- Upright backbone of one side of a tracked robot. It holds the drive motor, two wheel axles and the frame above.
- Datum: motor axis; x toward the other wheels, y up. The floor is at y = -29.9 and 15 mm must stay clear.
- Motor, on the inner face: 25 mm gearbox, boss 7 mm across and 2.5 mm high, two M3 threads 17 mm apart. A rotating coupling begins 3.5 mm from the motor's face.
- Fixed axle at x = 75 and adjustable axle at x = 139.4, both y = 0, with 9.5 mm end faces and M4 threads. Track pitch is 8.2 mm; adjustment should be worth one link.
- Frame support, on the outer face: M3 clearance holes at x = 65 and 79, y = 14.3; its shoulder rests at y = 17.5.
- Track pins are fitted from inboard above y = 24.
- Loads: 25 N on the fixed axle and 52 N on the adjustable one, 27 mm outboard; 0.6 N m from the motor.
- 4,000 a year.

Everything mounts on one flat face or the other, so a flat plate does the job: 155 x 30 mm in 3.04 mm 6061-T6 sheet. That thickness swallows the 2.5 mm motor boss, stays clear of the coupling and gives the frame's M3 screws 3 mm of thread.

The top edge at y = 17.5 is a working face, since the frame's shoulder rests on it. The bottom edge is level with the gearbox at y = -12.5, so it costs no ground clearance.

A 7.3 mm hole takes the motor's boss. The adjustable axle gets a slot 4.5 mm wide with 4 mm of travel. Moving the wheel 4 mm changes the track's path by 8 mm, about one link.

The outline, slot and clearance holes are laser cut. The two M3 holes are drilled and tapped in a jig. The corners are chamfered 2.5 mm and the plate is anodised.

CAD program (CadQuery, mm):

```python
"""Side plate. The origin lies 72 mm from the motor axis, toward the other wheels; x runs toward the motor, y up, z from the inner face outward."""

import cadquery as cq

PITCH = 8.2
MOTOR_HOLES = 17
BOSS_D = 7
SHEET, M3_CLEAR, M4_CLEAR = 3.04, 3.4, 4.5
BRACKET_SCREW_Y = 7
PLATE_ENDS, PLATE_TOP, PLATE_BOTTOM, PLATE_CORNER, PLATE_SCREW_Z = (-73, 82), 17.5, -12.5, 2.5, 14.3
SPROCKET_Y, ROAD_WHEEL_Y, RUN_LINKS = 72, -3, 17
IDLER_Y = SPROCKET_Y - RUN_LINKS * PITCH
MOTOR_SCREWS = [(SPROCKET_Y, s * MOTOR_HOLES / 2) for s in (-1, 1)]
PLATE_HOLES = [(SPROCKET_Y, 0, BOSS_D + 0.3), (ROAD_WHEEL_Y, 0, M4_CLEAR)] + [(*at, M3_CLEAR) for at in MOTOR_SCREWS]
IDLER_SLOT = (IDLER_Y - 1, IDLER_Y + 3)  # sets the track's tension; its travel is worth one link
PLATE_TAPS = [(s * BRACKET_SCREW_Y, PLATE_SCREW_Z) for s in (-1, 1)]

plate = (
    cq.Workplane("XY", origin=(PLATE_ENDS[0], PLATE_BOTTOM, 0))
    .box(PLATE_ENDS[1] - PLATE_ENDS[0], PLATE_TOP - PLATE_BOTTOM, SHEET, centered=False)
    .edges("|Z")
    .chamfer(PLATE_CORNER)
    .faces(">Z")
    .workplane(origin=(0, 0, 0))
    .pushPoints([(sum(IDLER_SLOT) / 2, 0)])
    .slot2D(IDLER_SLOT[1] - IDLER_SLOT[0] + M4_CLEAR, M4_CLEAR)
    .cutThruAll()
)
for x, y, d in PLATE_HOLES:
    plate = plate.pushPoints([(x, y)]).hole(d)
plate = plate.pushPoints(PLATE_TAPS).hole(3)  # M3

result = plate
```
